Seal the closed mouth of an outdoor power connector to IP67, from -25 to 40 °C.

The mouth's rim is a narrow band between 36.7 and 38.4 mm from the axis. At 6 o'clock it detours round a key groove: the groove is 8 mm wide and reaches 42 mm from the axis, and the rim's outer edge there is 13 mm wide and reaches 45 mm.

The lid faces the rim squarely and locks with a 3.0 mm gap. It carries a round seat of 30.5 mm radius, with a key 6 mm wide reaching 32.7 mm at 6 o'clock. A lip of 33 mm radius overhangs the seat, 4 mm from the lid's face. Your part has to hold there by itself while the lid swings.

Locking catches pass 43 mm from the axis, except within 15° of 6 o'clock. The lid is locked by hand, so keep the closing force under 200 N. We need 10,000 a year.

A hand closes this seal, so it has to be soft: silicone of 10 Shore A, which also stays flexible at -25 °C. The shape is flat, so a steel-rule die cuts it from sheet, with no mould to pay for.

At 4 mm thick it fills the space under the lip, and the 3 mm gap squeezes it by 1 mm, or 25%. That leaves something in hand when lid and lock give a little. But 30 Shore A would close too hard. The rim presses on about 450 mm², and at that hardness the rubber right under it pushes back with about 0.46 MPa, which alone makes 207 N. The rim also sinks into a wider sheet, and the rubber beside it resists too, so I estimate about 300 N, some 100 N over the limit. Silicone of 10 Shore A is little more than a third as stiff, and closes with about 110 N. Over the rim that is still about 0.24 MPa, against the 0.01 MPa of a metre of water.

The outside is 40 mm in radius, beyond the rim all round and 3 mm inside the catches. At 6 o'clock a tab 16 mm wide reaches 46.5 mm, so the rim's detour round the key groove is covered too.

The hole is cut to 30 mm radius. Stretched over the 30.5 mm seat it grips, and the lip keeps it from peeling off. A 6 mm notch fits the key and holds the tab over the groove.

The model, in FreeCAD:

```python
"""Lid gasket, die-cut from silicone sheet of 10 Shore A."""

import math

import FreeCAD as App
import Part
from FreeCAD import Vector

WALL, PLAY, EDGE = 3, 0.3, 0.8
KEYWAY_W = 8
BARREL_R = 39
RIB_W, RIB_R, RIB_CORNER, RIB_ROOT = KEYWAY_W + 2 * WALL, 45.5, 2.5, 1
KEY_W = 6
GASKET_T = 4
GASKET_SEAT_R = 30.5
GASKET_STRETCH = 0.5
GASKET_LAP = 1
LIP_R = 33


def keyed(r, width, reach, corner, grow):
    """A circle with the keyway at the bottom."""
    radius = r + grow
    x = width / 2 + grow
    bottom = -(reach + grow)
    c = corner + grow
    root = RIB_ROOT - min(grow, 0)

    # The root fillets touch the circle and the sides of the keyway
    root_x = x + root
    root_y = -math.sqrt((radius + root) ** 2 - root_x ** 2)
    touch_x = root_x * radius / (radius + root)
    touch_y = root_y * radius / (radius + root)
    half = math.atan2(-root_y, root_x) / 2
    mid_x = root_x - root * math.cos(half)
    mid_y = root_y + root * math.sin(half)
    bulge = c * (1 - math.sqrt(0.5))

    edges = [
        Part.Arc(Vector(touch_x, touch_y, 0), Vector(0, radius, 0), Vector(-touch_x, touch_y, 0)),
        Part.Arc(Vector(-touch_x, touch_y, 0), Vector(-mid_x, mid_y, 0), Vector(-x, root_y, 0)),
        Part.LineSegment(Vector(-x, root_y, 0), Vector(-x, bottom + c, 0)),
        Part.Arc(Vector(-x, bottom + c, 0), Vector(-x + bulge, bottom + bulge, 0), Vector(-x + c, bottom, 0)),
        Part.LineSegment(Vector(-x + c, bottom, 0), Vector(x - c, bottom, 0)),
        Part.Arc(Vector(x - c, bottom, 0), Vector(x - bulge, bottom + bulge, 0), Vector(x, bottom + c, 0)),
        Part.LineSegment(Vector(x, bottom + c, 0), Vector(x, root_y, 0)),
        Part.Arc(Vector(x, root_y, 0), Vector(mid_x, mid_y, 0), Vector(touch_x, touch_y, 0)),
    ]
    return Part.Face(Part.Wire([e.toShape() for e in edges]))


def barrel(grow=0):
    return keyed(BARREL_R, RIB_W, RIB_R, RIB_CORNER, grow)


def gasket_seat(r):
    """The floor of the lid's groove; its key keeps the gasket's tab over the keyway."""
    return keyed(r, KEY_W, LIP_R - PLAY, EDGE, 0)


gasket = barrel(GASKET_LAP).extrude(Vector(0, 0, GASKET_T))
gasket = gasket.cut(gasket_seat(GASKET_SEAT_R - GASKET_STRETCH).extrude(Vector(0, 0, GASKET_T)))

result = gasket
Part.show(result)
```
